The handle of a pool cleaner has a corner that rubs on steps and on the pool's edge. It needs a replaceable wear strip.

Side view, x from the cleaner's middle and z from the floor, in mm:
- The handle is a strap, 3.5 to 4 mm thick on its underside along the middle plane and at least 30 mm wide. Its outer face curves through (77, 37) to a corner of 7 mm radius near (142, 54), then up through (126, 83).
- Two round holes, 4.6 mm across, on the middle plane, reach the strap's inner face at (88, 42) and (127, 53). Both run at 45 degrees, down and outward, through 4.4 mm of strap.
- Fins up to 25 mm high pass below; stay clear of them.
- Pushed on by hand, without glue or tools.
- Chlorinated water, sun, abrasion.
- 60,000 a year.

Rubbing on concrete asks for a tough, elastic material, and the same elasticity can do the fastening, so this is injection moulded TPU. The grade must be a polyether with a UV stabiliser, because polyester TPU breaks down in water. The strip is 3.2 mm thick on the middle plane and 18 mm wide. It follows the strap's underside from x 84, goes round the corner and ends at z 66. Its lowest point stays several millimetres above the fins.

Two studs of 4.6 mm fill the holes. Both are parallel to the holes, so the strip goes on in one straight push. Their heads taper to 3.2 mm at the tip to find the hole, squeeze through, and spread again behind the strap. For that the studs measure at least 4.5 mm from strip to head, in holes 4.4 mm long. Heads drawn to the strap's side outline would sit 0.8 mm further out, because the strap is thicker on its middle plane: at about 3.7 mm from the strip, the back of each would stay squeezed in its hole. The strap slants across the holes, and the heads' backs slant with it, so each shank runs on into its head until the two join all round. Eight half-round grooves, 1.4 mm deep, cross the outer face and leave 1.8 mm of strip under them, or 1.5 mm at the strip's edges.

The shape is symmetric about the middle plane, so two mould halves part there, straight through the studs, and need no slides. The strip's faces and grooves run 9 mm deep into each half, and soft TPU clings to steel, so they have 1 degree of draft. It takes 0.16 mm off each face at the strip's edges, which are 2.9 mm thick.

The model, in CadQuery:

```python
"""Bumper. The toothed wear strip round the handle's corner."""

import math

import cadquery as cq


class Via:
    """A point that an arc passes on its way from one corner to the next."""

    def __init__(self, u, v):
        self.u, self.v = u, v


TUBE_ANGLE = 45
TUBE_Z = 35  # height of the tilted frame's origin, on the cleaner's middle; the strap's corners and the studs' places are given in that frame
TILT = math.radians(90 - TUBE_ANGLE)
TUBE_SIDE = cq.Plane(origin=(0, 0, TUBE_Z), xDir=(math.cos(TILT), 0, -math.sin(TILT)), normal=(0, -1, 0))
STRAP_OUTSIDE = [(5.5, 14.5, 3), Via(53, 56), (87, 113.5, 7), Via(55, 123), (18, 127, 9), (16.5, 56, 6), (5.5, 42, 12)]
STRAP_INSIDE = [(8.5, 20.5, 1.2), Via(51, 58.2), (82.3, 111.5, 4), Via(55, 119.8), (21, 123.7, 6), (19.5, 55, 9), (8.5, 41, 9)]
BUMPER_THICK, BUMPER_HALF, BUMPER_START_X, BUMPER_TOP_Z, BUMPER_TEETH = 3.2, 9, 84, 66, 8
BUMPER_DRAFT, BUMPER_THINNING = 1, 0.16  # degrees, and what they take off each face at the strip's edges
STUDS, STUD_D = [(57.5, 67.5), (77, 102)], 4.6  # where each stud's head bears inside the strap
STUD_REACH = 0.8  # how far the heads sit in from the strap's side outline, as the strap is thicker on its middle plane


def outline(*points):
    """A closed face through corners (u, v, fillet radius), with lines and arcs between them."""
    path, via = cq.Workplane(TUBE_SIDE).moveTo(*points[0][:2]), None
    for point in points[1:]:
        if isinstance(point, Via):
            via = point
        elif via:
            path, via = path.threePointArc((via.u, via.v), point[:2]), None
        else:
            path = path.lineTo(*point[:2])
    face = cq.Face.makeFromWires(path.close().val())
    for point in points:
        if not isinstance(point, Via):
            corner = TUBE_SIDE.toWorldCoords(point[:2])
            vertex = min(face.Vertices(), key=lambda v: (v.Center() - corner).Length)
            face = face.fillet2D(point[2], [vertex])
    return face


strap = outline(*STRAP_OUTSIDE)
around = cq.Face.makeFromWires(strap.outerWire().offset2D(BUMPER_THICK)[0])
window = cq.Face.makeFromWires(
    cq.Workplane("XZ").moveTo(BUMPER_START_X + 40, BUMPER_TOP_Z - 30).rect(80, 60).val()
)
strip = around.cut(strap).intersect(window).Faces()[0].outerWire()
sole = max(strip.Edges(), key=lambda e: e.Length())

# one half, from the parting plane to the strip's thinner edge
edge = strip.offset2D(-BUMPER_HALF * math.tan(math.radians(BUMPER_DRAFT)), "intersection")[0]
edge = edge.translate(cq.Vector(0, BUMPER_HALF, 0))
bumper = cq.Workplane(obj=cq.Solid.makeLoft([strip, edge], True))

# the grooves widen outward from the parting plane
for k in range(BUMPER_TEETH):
    place = sole.positionAt((k + 0.5) / BUMPER_TEETH)
    groove = cq.Solid.makeCone(1.4, 1.4 + BUMPER_THINNING, BUMPER_HALF, place, cq.Vector(0, 1, 0))
    bumper = bumper.cut(cq.Workplane(obj=groove))
bumper = bumper.union(bumper.mirror("XZ"))

along = TUBE_SIDE.xDir
inside = (
    cq.Workplane(TUBE_SIDE)
    .newObject([outline(*STRAP_INSIDE)])
    .extrude(BUMPER_HALF, both=True)
    .translate(along * -STUD_REACH)
)
for x, s in STUDS:
    # the shank runs on into its head, whose back slants with the strap
    shank = cq.Solid.makeCylinder(STUD_D / 2, 8.3, TUBE_SIDE.toWorldCoords((x - 2, s)), along)
    head = cq.Solid.makeCone(
        STUD_D / 2 + 1.9, STUD_D / 2 - 0.7, 7, TUBE_SIDE.toWorldCoords((x + 3 - STUD_REACH, s)), along * -1
    )
    bumper = bumper.union(cq.Workplane(obj=shank)).union(cq.Workplane(obj=head).intersect(inside))

result = bumper
```
